Each flank of a cleaning robot shows a long status light. Design the lens that closes its slot and spreads the light of the LEDs behind it.

- The slot is 254.4 × 12.4 mm with round ends, in a shell 3 mm thick. Its outer edge is bevelled over the last 1 mm.
- A flat LED board, 286 × 20 mm, lies parallel to the shell, 10 mm behind its outer face. It is screwed to two bosses, 6.4 mm across, 136 mm either side of the slot's middle.
- The board carries two strings of seven LEDs. They should read as a band, not as dots.
- The lens must not fall out or be pushed in, and should need no screws of its own.
- It gets wiped with cleaning agents and knocked by trolleys.
- Yearly need: 4,000.

Trolley knocks rule out a brittle plastic, so the lens is moulded in opal polycarbonate, which also scatters the light. It stands neutral cleaning agents, but ammonia, strong alkalis and many solvents craze it, so the robot's manual must rule these out.

It is a hollow bar, open toward the board. The front wall is 1.6 mm thick and stands 0.3 mm proud of the shell. That leaves 8.7 mm between the board and the inside of the wall, where the light of neighbouring LEDs can mix. For fourteen LEDs this is too little: in one row over 250 mm they stand 18 mm apart, and the wall gets about 2.2 times as much direct light over an LED as midway between two, so they read as dots. The board's designer is therefore asked for four strings of seven in one row, 9 mm apart, at half the current; the difference then falls to about 7%.

A rim, 2.2 mm wide all round, lies behind the shell. It fills the depth between the shell's inner face and the board with 0.05 mm of play. The shell stops the lens from coming out, the board stops its ends from going in, and the board's own screws hold both.

Screws at the board's ends alone would let the middle be pushed in. A thumb's 50 N there would bend the lens by 50 × 258³ / (48 × 2,350 × 740) = 10 mm, and the thin board behind it would hardly help. So the shell's designer is asked for two more 6.4 mm bosses at the slot's middle, 13 mm either side of its long axis, and the board's designer for an ear with a screw at each, reaching 17 mm from that axis. Half the span bends an eighth as much, about 1.3 mm.

The bar measures 254 × 12 mm at the back and narrows by about 1° a side, so it leaves the mould and enters the slot easily. The rim ends 129 mm from the middle and 8.2 mm from the long axis, clear of all four bosses.

The model below shows only the lens; the LEDs and ears are for the board's designer to draw, the bosses for the shell's, and the warning belongs in the manual. No lens should be made before board and shell are changed: until then the LEDs read as dots, and a thumb can push the middle in.

The part in CadQuery (millimetres):

```python
"""Light lens."""

import cadquery as cq

WALL = 3
STRIP_L = 254
STRIP_W = 12
LIGHT_DEEP = 10


def funnel(*levels):
    """A solid through rounded rectangles (height, length, width, radius) that are centred on the Z axis."""
    outlines = [
        cq.Sketch().rect(l, w).vertices().fillet(r).moved(cq.Location(cq.Vector(0, 0, h)))
        for h, l, w, r in levels
    ]
    return cq.Workplane("XY").placeSketch(*outlines).loft(ruled=True)


def strip_bar(wall=0.0):
    return funnel(
        (-LIGHT_DEEP - wall, STRIP_L - 2 * wall, STRIP_W - 2 * wall, 5.8 - wall),
        (-1 - wall, STRIP_L - 0.3 - 2 * wall, STRIP_W - 0.3 - 2 * wall, 5.6 - wall),
        (0.3 - wall, STRIP_L - 3 - 2 * wall, STRIP_W - 3 - 2 * wall, 4.3 - wall),
    )


lens = (
    strip_bar()
    .union(
        funnel(
            (-LIGHT_DEEP, STRIP_L + 4.4, STRIP_W + 4.4, 8),
            (-WALL - 0.05, STRIP_L + 4.2, STRIP_W + 4.2, 7.9),
        )
    )
    .cut(strip_bar(1.6))
)

result = lens
```
